An electric preheater keeps the engine of a standby generator set warm. It needs a support at the side of the engine, where the base offers only one place to hold on to.

Positions in mm are from the base's tail end (x), the shaft line (y) and the base's underside (z). That place is the flat top of a mild steel cross member, at z = 200. It ends at x = 2,032, where the edge rounds off downward. An engine mount's column and pad take up the space as far as x = 1,940. The heater's feet stand farther forward, over an open drip tray, with their soles at z = 230. They are 6 thick and 176 wide across y, and have holes for M8 x 16 screws at x = 2,196 and 2,426, y = -575 and -425.

Filled, the heater weighs 14 kg, centred between its feet. The engine next to it runs at 1,500 rpm. The heater's surface reaches 80 °C. Sixty a year.

This support is a cantilever: the heater's centre hangs 279 mm beyond the cross member's flat top. A shallow channel, open downward, suits that. It is cut from 4 mm S235, folded twice, welded to the cross member and painted.

The channel is 200 mm wide, so the 176 mm feet lie fully on it, and 30 mm high, which brings their soles to z = 230. The folded legs matter most. They make it more than 40 times as stiff as a flat 4 mm strip, which would swing under the heater. The weight bends it with 137 N x 279 mm; on about 2,000 mm³ that is 19 N/mm².

It is 515 mm long, from x = 1,946 to 2,461. The tail end clears the mount's pad by 6 mm and leaves 86 mm of each leg on the flat for welding. The front end is 35 mm past the last screws.

Four tapped M8 holes take the feet. Three turns of thread are enough for 14 kg, and nobody has to hold nuts above the drip tray.

CAD program (FreeCAD, mm):

```python
"""Heater tray. Its origin is at x = 2,136, y = -500, z = 200 on the base, level with the cross member's top."""

import FreeCAD as App
import Part
from FreeCAD import Vector

HEATER_TRAY_H = 30
HEATER_FEET = (60, 290)
SIDES = (-1, 1)


def arch(a, b, w, h, r):
    """A block from x = a to x = b, its two long upper edges rounded to r."""
    block = Part.makeBox(b - a, w, h, Vector(a, -w / 2, 0))
    edges = [e for e in block.Edges
             if e.BoundBox.XLength > 1 and e.CenterOfMass.z > h / 2]
    return block.makeFillet(r, edges)


# Sheet of thickness t, bent to r at each corner
t = 4
r = 1.25 * t
outside = arch(-190, 325, 200, HEATER_TRAY_H, r + t)
inside = arch(-190, 325, 200 - 2 * t, HEATER_TRAY_H - t, r)
tray = outside.cut(inside)

holes = [Part.makeCylinder(8 / 2, HEATER_TRAY_H, Vector(x, s * 75, 0))
         for x in HEATER_FEET for s in SIDES]

result = tray.cut(holes).removeSplitter()
Part.show(result)
```
